A motor pinion with 32 teeth of module 2 drives a hollow shaft 85 mm away. Design the wheel on that shaft.

Zero is the face of the shaft's ball bearing, and distances run back toward the motor:
- The shaft is Ø45.01 and ends at 30. A key 6 × 6 × 14 is centred at 8.
- The bearing's inner ring is Ø52 outside. Its outer ring stands still and must not be touched. A snap ring with a Ø64 opening stands 1.5 proud of it.
- The pinion's teeth run from 31 to 47, beyond the shaft's end.
- A second wheel, turning at another speed, starts at 50. Its Ø38 hub reaches into yours as far as 31.
- The gear room is Ø118 around the wheel.

Peak torque is 10 Nm, reversing, at up to 1,800 rpm, in grease and for years of shift work. Yearly need: 300.

The centre distance fixes the tooth count: 2 × 85 / 2 − 32 = 53 teeth, Ø110 over the tips, 4 mm clear of the room. The face is 14 wide, from 32 to 46, so the pinion overlaps it by 1 mm at each side.

The teeth lie beyond the shaft's end, so they hang on a long Ø60 hub. One straight bore of Ø44.98 does two jobs: its first 30 mm is a 0.03 press fit on the shaft, and the rest leaves 3.5 mm round the neighbour's Ø38 hub. At the bearing a Ø53 nose touches the inner ring only. Just 1 mm is left there over the keyway's corners, so the nose is only 4 long.

Tooth force is 10 / 0.053 = 190 N, which is little, so wear decides. I hob the wheel from 16MnCr5, broach the keyway and case-harden it. Only the bore is ground afterwards, because it has to fit.

CAD program (CadQuery, mm):

```python
"""A4 wheel. The bearing's face, zero in the brief, lies at z = 188, and z falls toward the motor: a distance in the brief is 188 - z."""

import math
import cadquery as cq

LEAD = 0.5  # lead-in chamfer of every spigot, shaft and seat
SNUG = 0.01
BACKLASH = 0.1


def polar(radius, angle):
    return radius * math.cos(math.radians(angle)), radius * math.sin(math.radians(angle))


def tip_d(module, teeth):
    return module * (teeth + 2)


KEY_WIDTH, KEY_IN_HUB = 6, 2.8  # DIN 6885 A
B_6909_BORE = 45
SHAFT_WHEEL_TEETH = 53
MODULE = 2
A4_WHEEL_START, A4_WHEEL_END = 142, 156
A4_BEARING_AT = 188


def half_tooth(module, teeth, radius, play=BACKLASH):
    """Half the angle that a 20 degree involute tooth takes up at that radius."""
    pitch_r, pressure = module * teeth / 2, math.radians(20)
    roll = math.acos(min(1, pitch_r * math.cos(pressure) / radius))
    return (math.pi * module / 2 - play) / (2 * pitch_r) + math.tan(pressure) - pressure - math.tan(roll) + roll


def tooth_flank(module, teeth, beyond):
    """Radii from a tooth's root outward, each with half its angle there."""
    pitch_r = module * teeth / 2
    root, tip = pitch_r - 1.25 * module, pitch_r + module + beyond
    return [(r, math.degrees(half_tooth(module, teeth, r))) for r in (root + (tip - root) * k / 4 for k in range(5))]


def tooth_gaps(module, teeth, start, end):
    """A ring around involute teeth, the first on +x; their flanks run on beyond the tips."""
    flank = tooth_flank(module, teeth, 0.15 * module)
    tip = flank[-1][0]
    step = 360 / teeth
    gaps = cq.Workplane("XY", origin=(0, 0, start)).circle(tip_d(module, teeth) / 2 + 1)
    for k in range(teeth):
        rising, falling = [[polar(r, k * step + way * half) for r, half in flank] for way in (-1, 1)]
        gaps = gaps.lineTo(*rising[0]) if k else gaps.moveTo(*rising[0])
        gaps = (
            gaps.spline(rising[1:], includeCurrent=True)
            .threePointArc(polar(tip, k * step), falling[-1])
            .spline(falling[-2::-1], includeCurrent=True)
        )
    return gaps.close().extrude(end - start)


start, end = A4_WHEEL_START, A4_BEARING_AT
bore_r = B_6909_BORE / 2 - SNUG
wheel_r, hub_r, seat_r = tip_d(MODULE, SHAFT_WHEEL_TEETH) / 2, 60 / 2, 53 / 2

blank = (
    cq.Workplane("XZ")
    .polyline([
        (bore_r + LEAD, start),
        (wheel_r - LEAD, start),
        (wheel_r, start + LEAD),
        (wheel_r, A4_WHEEL_END - LEAD),
        (wheel_r - LEAD, A4_WHEEL_END),
        (hub_r, A4_WHEEL_END),
        (hub_r, end - 4 - LEAD),
        (hub_r - LEAD, end - 4),
        (seat_r, end - 4),
        (seat_r, end - LEAD),
        (seat_r - LEAD, end),
        (bore_r + LEAD, end),
        (bore_r, end - LEAD),
        (bore_r, start + LEAD),
    ])
    .close()
    .revolve(360, (0, 0, 0), (0, 1, 0))
)

hub_keyway = (
    cq.Workplane("XY", origin=(0, 0, start))
    .box(bore_r + KEY_IN_HUB, KEY_WIDTH, end - start, centered=(False, True, False))
)

result = blank.cut(tooth_gaps(MODULE, SHAFT_WHEEL_TEETH, A4_WHEEL_START, A4_WHEEL_END)).cut(hub_keyway)
```
